The outer tube of an exhaust silencer on a robot gripper. It holds a soft foam liner, 32 mm outside, 16 inside and 73 long, and lets about 4.3 l/s of air out at its far end with little back pressure.

It pushes onto an aluminium base. From the base's collar, which is 37 across and our datum, a 32.1 mm spigot stands out 20 mm. On the spigot, from 3 to 5 mm, is a snap barb of 32.8 mm with its square side toward the collar. The liner begins where the spigot ends. Keep the whole shell within 110 mm of the collar. A sideways knock of 200 N may land 90 mm out. Oily air, indoors; 500 a year.

The snap wants a material that gives and springs back, so I choose acetal. The barb stretches the 32 mm bore by 0.8 mm, or 2.5%, on its way in. At 500 a year I turn and bore the shell from bar.

The length follows from what it holds: 20 mm of spigot, 73 of liner and a 2 mm end wall make 95. The outside is 37 mm, flush with the collar, which leaves a 2.5 mm wall. The bore is 0.1 mm under the spigot, so the shell sits without rattle. Its groove is 33 mm across and 0.2 mm longer than the barb at each end.

The end has a 15 mm hole, a little under the liner's 16, so the foam can't creep out and the air still goes straight through.

Even if the knock's whole moment reaches the groove, 200 N x 87 mm on a 37 x 33 ring is only about 10 MPa.

The model, in OpenSCAD:

```openscad
// Silencer shell.

$fn = 96;

SILENCER_D = 37;
SILENCER_L = 105;
SILENCER_R = 1.5;
SILENCER_MOUTH = 15;
SILENCER_BASE = 10;
SILENCER_END = 2;
SHELL_BORE = 32;
BARB_D = 32.8;
BARB_Z = 3;
BARB_L = 2;
BARB_PLAY = 0.2;

length = SILENCER_L - SILENCER_BASE;
eps = 0.01;

module groove() {
    translate([0, 0, BARB_Z - BARB_PLAY])
        cylinder(d = BARB_D + BARB_PLAY, h = BARB_L + 2 * BARB_PLAY);
}

// Solid body, rounded at the top rim
module body() {
    rotate_extrude()
        hull() {
            square([SILENCER_D / 2, length - SILENCER_R]);
            square([SILENCER_D / 2 - SILENCER_R, length]);
            translate([SILENCER_D / 2 - SILENCER_R, length - SILENCER_R])
                circle(r = SILENCER_R);
        }
}

module shell() {
    difference() {
        body();
        translate([0, 0, -eps])
            cylinder(d = SHELL_BORE, h = length - SILENCER_END + eps);
        groove();
        translate([0, 0, length - SILENCER_END - eps])
            cylinder(d = SILENCER_MOUTH, h = SILENCER_END + 2 * eps);
    }
}

shell();
```
